This part seats an adult of up to 1,000 N on a collapsible outdoor stool, 200,000 a year. Depths are from its top: it stands at 17 mm on a column wall of 82.4 to 85.2 mm radius, whose flange has six 4 mm holes at 75 mm radius from 0° and two 7.5 mm holes at 90° and 270°; in its middle turns a flush 120 mm dial, 2.6 mm thick at the edge, 45° clockwise, with 7.5 mm posts at (±27.5, ±40.5), washers at 17.3 mm, two legs 18 mm wide on the y axis, 47.5 mm out and with lugs to 50.5 mm, which hang down through the seat, and sprung noses of 1 mm radius, 51.5 mm out on the x axis. Shut, it covers a rim of 127.4 mm radius at 36.5 mm and nested rings at 5 mm, which leave six channels free to 15.8 mm, along arcs through (79 mm, 1.5°), (98 mm, −14.3°) and (129 mm, −42°); 3 mm rivets for webbing pass through its side at 54° and 70°, 11.5 and 23.5 mm down.

The seat overhangs its column by 43 mm, with only 0.5 mm free above the rings. The top is therefore 4.5 mm thick beside the column and thins to 3 mm. Six spiral ribs, 15 mm deep, use the free channels and carry the overhang.

Inside the column, 24 ribs run from the dial's collar to a wall that stands on the sleeve. Weight passes by contact; six bosses with 2.8 mm pilot holes take screws, and two spigots stop the seat from turning on the column.

The collar gives the dial a ledge, stops for its posts, and pips that hold its noses at both ends of the turn.

The seat is 256 mm across its 2.2 mm skirt and 260 mm across its lip. Its lip widens inside from 128 to 128.7 mm radius and so guides itself over the rim. The part is injection moulded in PP, and the four rivet holes are parallel, so one slide cores them. A full load kept on the edge remains its weak case.

The model, in FreeCAD:

```python
"""Seat."""

import FreeCAD as App
import Part
from FreeCAD import Vector
from math import atan2, cos, degrees, radians, sin, tan

GROUPS = 6
SLEEVE_R, STEP = 85.4, 4.7  # outside of the wall at a ring's foot; the largest fits in the seat
CONE = tan(radians(1))
WALL = 2.8
RIB = 0.7
SLEEVE_H = 52.5
SKIN, PLATE, PLAY = 2.2, 2.5, 0.3  # side walls, flat walls and running clearance
DRAFT = tan(radians(0.75))
FOOT_H = 3
FLOOR_Z = FOOT_H + PLATE
SEAT_R, SEAT_EDGE, SKIRT_H = 128, 3.5, 31
FLARE, WAVES, WAVE_LOW, WAVE_HIGH = 2, 10, 41.5, 37.5
CLOSED_H = 75
SEAT_T, OVERHANG_T, RIBS, RIB_T = 3, 4.5, 24, 1.8  # the top is thickest where it leaves the column
SPIRAL_T, SPIRAL_H = 2.8, 15  # six spiral ribs carry the overhang, and lie in the rings' notches when the stool is closed
SPIRAL = ((79, 1.5), (98, -14.3), (129, -42))  # three (radius, angle) on a rib's arc
SCREWS = 6
SCREW_AT = 75
PILOT_D = 2.8
BOSS_D = 7.5
PILOT_FLOOR, SPIGOT_H = 3, 4  # two spigots between the screws key the sleeve
DECK = CLOSED_H - FLOOR_Z - SLEEVE_H  # depth of the collar, and of the ribs that stand on the sleeve
DIAL_R, DIAL_T, DIAL_GAP = 60, 2.6, 0.6
WELL_X = 27.5
COLLAR_R = 53
WEB_L = 81
BOSS_AT = degrees(atan2(WEB_L / 2, WELL_X))
DIAL_TURN = 45
CLICK_R = 1
CLICK = 0.5
LEG_R = 47.5
STRAP_Z = 17.5
ANCHORS = (54, 70)  # degrees round the seat, of the two pairs of webbing rivets
RIVET_PITCH = 12
SKIRT_HOLE = 3.4

ORIGIN, UP = Vector(0, 0, 0), Vector(0, 0, 1)


def radius(n):
    return SLEEVE_R + n * STEP


def polar(r, angle, z=0):
    return Vector(r * cos(radians(angle)), r * sin(radians(angle)), z)


def around(part, count, first=0, r=0):
    """Copies of a part, evenly turned about the seat's axis."""
    part = part.translated(Vector(r, 0, 0))
    return [part.rotated(ORIGIN, UP, first + 360 * i / count) for i in range(count)]


def turned(*points, lean=0):
    """A solid of revolution through (r, z) points; it narrows upward by lean.

    A third number in a point is the fillet radius of that corner.
    """
    corners = [Vector(r and r - lean * z, 0, z) for r, z, *_ in points]
    corners.append(corners[0])
    lines, start = [], corners[0]
    for point, before, corner, after in zip(points[1:], corners, corners[1:], corners[2:]):
        if len(point) == 3:
            size = point[2]
            back, ahead = (before - corner).normalize(), (after - corner).normalize()
            half = back.getAngle(ahead) / 2
            first, last = corner + back * (size / tan(half)), corner + ahead * (size / tan(half))
            middle = corner + (back + ahead).normalize() * (size / sin(half) - size)
            lines += [Part.LineSegment(start, first), Part.Arc(first, middle, last)]
            start = last
        else:
            lines.append(Part.LineSegment(start, corner))
            start = corner
    lines.append(Part.LineSegment(start, corners[-1]))
    section = Part.Face(Part.Wire([line.toShape() for line in lines]))
    return section.revolve(ORIGIN, UP, 360)


def band(r0, r1, z0, z1, lean=CONE):
    return turned((r0, z0), (r1, z0), (r1, z1), (r0, z1), lean=lean)


def finger(section, width, z0, z1, x=0):
    """A strip of a turned section on the -y side: width at z0, and drafted toward z1."""
    tip = width / 2 - abs(z1 - z0) * DRAFT
    points = [(x - width / 2, z0), (x + width / 2, z0), (x + tip, z1), (x - tip, z1), (x - width / 2, z0)]
    outline = Part.makePolygon([Vector(px, 0, pz) for px, pz in points])
    return Part.Face(outline).extrude(Vector(0, -2 * SEAT_R, 0)).common(section)


def underside(r):
    """A point of a disc's back, which is a flat cone."""
    return r, -DIAL_T - DRAFT * (DIAL_R - r)


def bore(depth):
    return COLLAR_R - DRAFT * (depth - DIAL_T)


def socket(depth):
    """The room for a disc: a recess, a ledge and a bore."""
    return turned((0, 10), (DIAL_R + DIAL_GAP + 0.3, 10), underside(DIAL_R + DIAL_GAP), underside(COLLAR_R), (bore(depth), -depth), (0, -depth))


def collar(depth):
    """The wall round a socket."""
    rim, ledge = DIAL_R + DIAL_GAP + SKIN, -DIAL_T - PLATE
    return turned((0, -1), (rim + 0.2, -1), (rim, ledge), (COLLAR_R + SKIN, ledge), (bore(depth) + SKIN, -depth), (0, -depth))


def stops():
    """Ribs in the seat's collar, which the dial's bosses meet at the ends of its turn."""
    top, side, inner = -DIAL_T - 1, (BOSS_D + SKIN) / 2, LEG_R + 1
    section = turned((inner + 0.3, top), (COLLAR_R + 1, top), (COLLAR_R + 1, -DECK), (inner, -DECK))
    return [
        finger(section, SKIN + 0.4, -DECK, top, x).rotated(ORIGIN, UP, half + a)
        for half in (90, 270)
        for a, x in ((BOSS_AT, side), (-BOSS_AT - DIAL_TURN, -side))
    ]


def boss(height):
    return band(0, BOSS_D / 2, -height, -1, -DRAFT)


def pilot(height):
    return band(0, PILOT_D / 2, 0, height - PILOT_FLOOR, CONE / 2).translated(Vector(0, 0, -height))


NOSE_AT = bore(DECK) - PLAY - CLICK_R


def rivet_places(angle, out=0):
    """At a strap anchor, out from the inside of the skirt."""
    depths = (STRAP_Z - RIVET_PITCH / 2, STRAP_Z + RIVET_PITCH / 2)
    return [polar(SEAT_R - SKIN - DRAFT * (SKIRT_H + PLATE - d) + out, angle, -d) for d in depths]


def rivet_cores(length=2 * SKIN):
    """The four holes in the skirt lie parallel, for one slide."""
    slide = polar(1, sum(ANCHORS) / 2)
    places = [place for anchor in ANCHORS for place in rivet_places(anchor, SKIN / 2)]
    return [Part.makeCylinder(SKIRT_HOLE / 2, length, place - slide * SKIN, slide) for place in places]


def seat_blank():
    """The outside of the seat."""
    lip = SEAT_R + FLARE
    return turned(
        (0, 0), (0, -WAVE_LOW), (lip, -WAVE_LOW), (lip - 0.2, -SKIRT_H, 1.5), (SEAT_R, -SKIRT_H),
        (SEAT_R - DRAFT * SKIRT_H, 0, SEAT_EDGE),
    )


def spiral(r0, r1):
    """A rib along an arc, turned about the arc's centre; it narrows downward."""
    points = [polar(r, a) for r, a in SPIRAL]
    line = Part.Circle(*points)
    centre, bend = line.Center, line.Radius
    start, end = points[-1] - centre, points[0] - centre
    top, bottom = -SEAT_T + 0.5, -SPIRAL_H
    tip = SPIRAL_T / 2 - (top - bottom) * tan(radians(0.6))
    corners = [
        (bend - SPIRAL_T / 2, top), (bend + SPIRAL_T / 2, top), (bend + tip, bottom), (bend - tip, bottom),
        (bend - SPIRAL_T / 2, top),
    ]
    outline = Part.makePolygon([centre + start * (x / bend) + UP * z for x, z in corners])
    rib = Part.Face(outline).revolve(centre, UP, degrees(start.getAngle(end)))
    return rib.common(band(r0, r1, -DECK, 0, 0))


inner, step, r = SEAT_R - SKIN, SKIRT_H + PLATE, radius(0) + RIB - CONE * SLEEVE_H
half, low = (SEAT_R + FLARE / 2) * sin(radians(180 / WAVES)), -WAVE_LOW - 0.1
y = 10 - inner
left, right = Vector(-half, y, low), Vector(half, y, low)
crest = Part.BSplineCurve()
crest.interpolate(
    Points=[left, Vector(0, y, -WAVE_HIGH), right],
    InitialTangent=Vector(1, 0, 0),
    FinalTangent=Vector(1, 0, 0),
)
below = Part.makePolygon([right, Vector(half, y, low - 2), Vector(-half, y, low - 2), left])
wave = Part.Face(Part.Wire([crest.toShape()] + below.Edges)).extrude(Vector(0, -20, 0))

# The lip widens downward and guides itself over the base; a wall inside stands on the sleeve
hollow = turned(
    (0, -SEAT_T), (0, -WAVE_LOW), (SEAT_R + 0.7, -WAVE_LOW), (SEAT_R, -step), (inner, -step), (inner - DRAFT * (step - SEAT_T), -SEAT_T, 1.5),
    (r + 15, -OVERHANG_T), (r + 0.15, -OVERHANG_T, 0.8), (r, -DECK), (r - WALL + 0.3, -DECK), (r - WALL + 0.15, -SEAT_T, 0.8),
)
seat = seat_blank().cut(hollow)
seat = seat.cut(around(wave, WAVES, 180 / WAVES))

# Underside: collar, ribs, screw bosses and spigots
seat = seat.fuse(collar(DECK))
seat = seat.fuse(around(spiral(r - WALL / 2, inner + SKIN / 2), GROUPS))
seat = seat.fuse(around(finger(band(COLLAR_R + 1, r - 1, -DECK, -1, 0), RIB_T, -1, -DECK), RIBS))
for count, first, height in ((SCREWS, 0, DECK), (2, 90, DECK + SPIGOT_H)):
    seat = seat.fuse(around(boss(height), count, first, SCREW_AT))
    seat = seat.cut(around(pilot(height), count, first, SCREW_AT))
seat = seat.cut(socket(DECK + 1))

# The dial's stops, and pips that hold its detents at both ends
seat = seat.fuse(stops())
pip = Part.makeCylinder(CLICK_R, 2, Vector(0, 0, -DECK))
for a in (-1.6, 1.6 - DIAL_TURN):
    seat = seat.fuse(around(pip, 2, a, NOSE_AT + 2 * CLICK_R - CLICK))
seat = seat.cut(rivet_cores())

result = seat.removeSplitter()
Part.show(result)
```
